- Drives the roll of a robot's wrist from a gearmotor.
- Datum: the gearmotor's mounting face.
- Motor shaft: 10 mm, 25 mm long, with a 3 mm key from 13.5 to 23.5 mm. Torque 8 N m, 12 N m at peak.
- Driven gear: module 1, 56 teeth, 20 degree pressure angle, teeth from 13 to 23 mm. Shaft centres 42 mm apart; the wrist turns at half the motor's speed.
- The gearhead's own bearings can't take the whole tooth force. A 17 × 26 × 5 mm ball bearing can sit in a 26 mm bore that runs from 25 to 32 mm, and may float there.
- Free space round the teeth: 36 mm across, from 12 to 25 mm.
- Greased and sealed in.
- Yearly: 30.

Centres of 42 mm and a 2 to 1 ratio fix 28 teeth of module 1. At 12 N m the teeth carry 12 / 0.014 = 857 N, and the gears press on each other with 912 N in all. Over the 10 mm of shared width that bends a tooth to about 245 MPa. Quenched and tempered 42CrMo4, which yields at 750 MPa in this thickness, bears it without further hardening.

The same force would overload the gearhead, so the pinion carries its own journal beyond the teeth: a 19.5 mm shoulder, 2 mm long, then a 17 mm seat for the bearing.

The teeth are 11 mm wide, 1 mm more than the gear's. The whole piece is 18 mm long and leaves 1 mm free at each end, so it never jams endwise. Retaining compound in its bore keeps it in place along the motor's shaft.

It is turned from bar, then broached for the key and hobbed. The keyway leaves 1.9 mm of steel under the journal, at its corners.

The part in CadQuery (millimetres):

```python
"""Roll pinion. Its journal runs in a bearing of its own, which takes most of the tooth force off the gearhead.
z = 0 is the inner end of the teeth, 13 from the gearmotor's face; z points away from the motor."""

import math
import cadquery as cq

LEAD_IN = 0.4
SEAT = 0.02  # the journal is half of this larger than its bearing's bore; the keyway's width is N9
ROLL_MODULE = 1
ROLL_TEETH = (56, 28)
BACKLASH = 0.09
ROLL_SHAFT_D, ROLL_KEY_W, ROLL_KEY_TO = 10, 3, 6.4  # of a gear motor; keys to DIN 6885
PINION_T = 11
PINION_BEARING = (17, 26, 5)
PINION_SHOULDER = (19.5, 2)


def polar(r, angle):
    return r * math.cos(math.radians(angle)), r * math.sin(math.radians(angle))


def involute(module, teeth, backlash, pressure=20):
    pitch_r, angle = module * teeth / 2, math.radians(pressure)
    base, root, tip = pitch_r * math.cos(angle), pitch_r - 1.25 * module, pitch_r + module
    roll = lambda r: math.tan(a := math.acos(min(1, base / r))) - a
    half = lambda r: math.degrees((math.pi * module / 2 - backlash) / (2 * pitch_r) + roll(pitch_r) - roll(r))
    radii = [root + (tip - root) * k / 4 for k in range(5)]
    profile = cq.Workplane("XY").moveTo(*polar(root, -half(root)))
    for k in range(teeth):
        mid = 360 * k / teeth
        up, down = [polar(r, mid - half(r)) for r in radii], [polar(r, mid + half(r)) for r in radii[::-1]]
        if k:
            profile = profile.lineTo(*up[0])
        profile = profile.spline(up[1:], includeCurrent=True).lineTo(*down[0]).spline(down[1:], includeCurrent=True)
    return profile.close()


# From the teeth outward: the bearing's shoulder and seat.
journal = (
    cq.Workplane("XY", origin=(0, 0, PINION_T))
    .circle(PINION_SHOULDER[0] / 2)
    .extrude(PINION_SHOULDER[1])
    .faces(">Z")
    .workplane()
    .circle((PINION_BEARING[0] + SEAT / 2) / 2)
    .extrude(PINION_BEARING[2])
    .faces(">Z")
    .edges()
    .chamfer(LEAD_IN)
)

length = PINION_T + PINION_SHOULDER[1] + PINION_BEARING[2]
bore = cq.Workplane("XY").circle(ROLL_SHAFT_D / 2).extrude(length)
keyway = cq.Workplane("XY").box(ROLL_KEY_TO, ROLL_KEY_W, length, centered=(False, True, False))

gear = (
    involute(ROLL_MODULE, ROLL_TEETH[1], BACKLASH)
    .extrude(PINION_T)
    .union(journal)
    .cut(bore.union(keyway))
)

result = gear
```
